Job: make two eyeballs turn together. 50 a year.

The balls are 40 mm across and turn on upright axes 41 mm apart. Take the height of their centres as zero. Behind each ball, 25.3 mm from its axis, your part is held in a fold of cloth tape that reaches from -11 to +11 mm and acts as an upright hinge. The box floor is at -20.2 mm.

A crank moves the part through a separate 1.5 mm wire, which reaches 34 mm back to the crank's pin and is bound with 10 mm of tape to a straight stretch of yours near the middle. The part keeps its heading and travels on an arc as the eyes swing 35° each way.

Normally it only overcomes pin friction. If a child holds an eye, the crank can push with 3.6 N. The part should then bend before the ball's pins suffer, and a pupil should be able to set it straight by hand. It is visible from behind, next to white tape.

A U of round wire joins the eyes: two upright legs for the hinges and a crossbar between them. The legs are 41 mm apart, like the ball axes, so the eyes stay parallel.

Each leg reaches up to +11 mm, the full height of the tape. The crossbar runs at -15 mm. That is 4 mm below the tape, room for the 4 mm bends, and about 4.5 mm clear of the floor. Its straight middle gives the second wire a place to be bound.

I choose 1.5 mm aluminium 1050-H14, coated white. Its section modulus is π x 1.5³ / 32 = 0.33 mm³, so at about 100 MPa it starts to take a set at 33 N mm. With a 15 mm lever from crossbar to ball centre that is 2.2 N. To bend right over, it must yield through its whole section: 1.5³ / 6 x 100 = 56 N mm, or 3.75 N, just over the crank's 3.6 N. So this part alone would hardly give way before the servo stalls. The second wire, cut from the same stock, does: with its 34 mm lever it bends over at 56 / 34 = 1.65 N. That limits the push on the pins, and fingers can put the second wire back. But it leaves this part straight, where the brief wants it to bend: as drawn, it misses that need. Its wire must go down to 1 mm, with the second wire left at 1.5 mm. Then it bends over at 1³ / 6 x 100 = 16.7 N mm, or 1.11 N at 15 mm, before the second wire does. Two bends in one plane need no special tool.

CAD program (OpenSCAD, mm):

```openscad
// Eye link.

$fn = 96;

WIRE = 1.5;  // white-coated armature wire, soft enough to be set by hand
WIRE_BEND = 4;
EYE_PITCH = 41;
PATCH_H = 22;
LINK_DROP = 15;
eps = 0.01;

// upright leg and the bend at its foot, on the +x side
module leg() {
    translate([EYE_PITCH / 2, 0, -LINK_DROP + WIRE_BEND - eps])
        cylinder(d = WIRE, h = PATCH_H / 2 + LINK_DROP - WIRE_BEND + eps);
    translate([EYE_PITCH / 2 - WIRE_BEND, 0, -LINK_DROP + WIRE_BEND])
        rotate([90, 0, 0])
            rotate([0, 0, -90])
                rotate_extrude(angle = 90)
                    translate([WIRE_BEND, 0])
                        circle(d = WIRE);
}

module wire() {
    union() {
        leg();
        mirror([1, 0, 0]) leg();
        // crossbar
        translate([0, 0, -LINK_DROP])
            rotate([0, 90, 0])
                cylinder(d = WIRE, h = EYE_PITCH - 2 * WIRE_BEND + 2 * eps, center = true);
    }
}

wire();
```
